An armchair's foam arm pad, 346 mm long, needs something inside it for screws to hold. The pad sits on a steel channel 30 mm wide with a 3 mm web, and the screws come from below.

Measured from the pad's middle, each channel has 5.5 mm holes for M5 screws at -130, +130 and +155 mm. The same pad must fit the left and the right arm, turned end for end. On one arm the two front screws also hold a joystick bracket, whose load pulls on them with a few hundred newtons. The other screws are M5 x 8.

The piece is bonded into the foam's flat underside and must not be felt from above. Indoors. 400 a year.

Foam holds no thread, so the pad gets a steel strip, laser-cut and tapped M5. Turning the pad end for end puts the hole pattern the other way round, so the strip has four holes, at ±130 and ±155 mm, and either end can face forward.

It is 6.35 mm thick. An M5 x 8 screw through the 3 mm web engages 5 mm of thread, one full diameter, and does not come out into the foam.

At 330 x 18 mm the strip ends 8 mm inside the pad at each end and stays well within the channel's width, so foam surrounds it. Corners of 4 mm radius do not cut into it. Mild steel is enough for such pulls; zinc plating protects the threads.

The part in CadQuery (millimetres):

```python
"""Pad strip."""

import cadquery as cq

T6 = 6.35
PAD_L = 346
PAD_SCREWS = (-155, -130, 130, 155)

result = (
    cq.Workplane("XY")
    .box(PAD_L - 16, 18, T6)
    .edges("|Z")
    .fillet(4)
    .faces(">Z")
    .workplane(origin=(0, 0, 0))
    .pushPoints([(a, 0) for a in PAD_SCREWS])
    .hole(5)
)
```
